Job: turn a toothed belt back on itself at the free end of a linear axis, without driving anything.

- Belt: 5 mm wide, 2.4 mm thick in all, teeth 1.14 mm high on the inside of the loop.
- From the wheel's axis: the returning belt enters a hollow in the rail that spans 3.9 to 16.1 mm below the axis. It must not touch the hollow's floor or roof.
- Bearings: two 625 (5 x 16 x 5 mm) with a 1 mm shim between the inner rings. The clamped stack ends 5.5 mm to each side of the middle plane.
- Load: up to 210 N from both strands together, at a stall with an overtight belt.
- Speed: about 1100 rpm, dry and indoors.
- The belt must not wander off sideways.
- A cover with a 32 mm opening slides over the wheel.
- Number: 200 a year, with no money for a mould.

The wheel passes on no torque, so its tread can be smooth and the belt's teeth simply ride on it. That makes it a plain turned piece in acetal, which runs quietly against the belt.

The tread is 19.2 mm in diameter. The belt then lies between 9.6 and 12.0 mm from the axis, well inside the hollow's 3.9 to 16.1 mm. At 7 mm wide, the tread leaves the belt 1 mm on each side.

Flanges of 25 mm diameter stand 0.5 mm above the belt's back and keep it on. They pass the cover's 32 mm opening with 3.5 mm to spare on each side when centred in it.

The bearings press into 15.92 mm seats, 0.08 mm under their size. A 1 mm rib between the seats matches the shim, so the rings stay in line. The wall between seat and tread is 1.6 mm thick and is backed by the bearings, which share the 210 N at 105 N each. The wheel is 10.2 mm wide, so it stays inside the 11 mm stack.

The part in FreeCAD (millimetres):

```python
"""Idler."""

import FreeCAD as App
import Part
from FreeCAD import Vector

SHIM_T = 1
WHEEL_W = 10.2
SEAT_D, RIB_D, LEAD_IN = 15.92, 14, 0.3  # the bearings are 0.08 tight and shut the rib in
IDLER_D, IDLER_TREAD_D, IDLER_TREAD_W = 25, 19.2, 7  # the flanges stand 0.5 above the belt's back


def mirrored(half):
    """A profile from its half: the points, then the same with the second coordinate turned over."""
    return [*half, *[(u, -v) for u, v in reversed(half)]]


def upright(profile):
    """A closed (radius, height) profile, ready to revolve about Z."""
    points = [Vector(r, 0, z) for r, z in profile]
    return Part.Face(Part.makePolygon(points + points[:1]))


def tyre(tread):
    """A tread round two 625 seats, with a rib between them as thick as the shim."""
    seats = [(SEAT_D / 2 + LEAD_IN, WHEEL_W / 2), (SEAT_D / 2, WHEEL_W / 2 - LEAD_IN), (SEAT_D / 2, SHIM_T / 2), (RIB_D / 2, SHIM_T / 2)]
    section = upright(mirrored(tread + seats))
    return section.revolve(Vector(0, 0, 0), Vector(0, 0, 1), 360)


rim, tread = IDLER_D / 2, IDLER_TREAD_W / 2

result = tyre([(IDLER_TREAD_D / 2, tread), (rim - LEAD_IN, tread), (rim, tread + LEAD_IN), (rim, WHEEL_W / 2 - LEAD_IN), (rim - LEAD_IN, WHEEL_W / 2)])
Part.show(result)
```
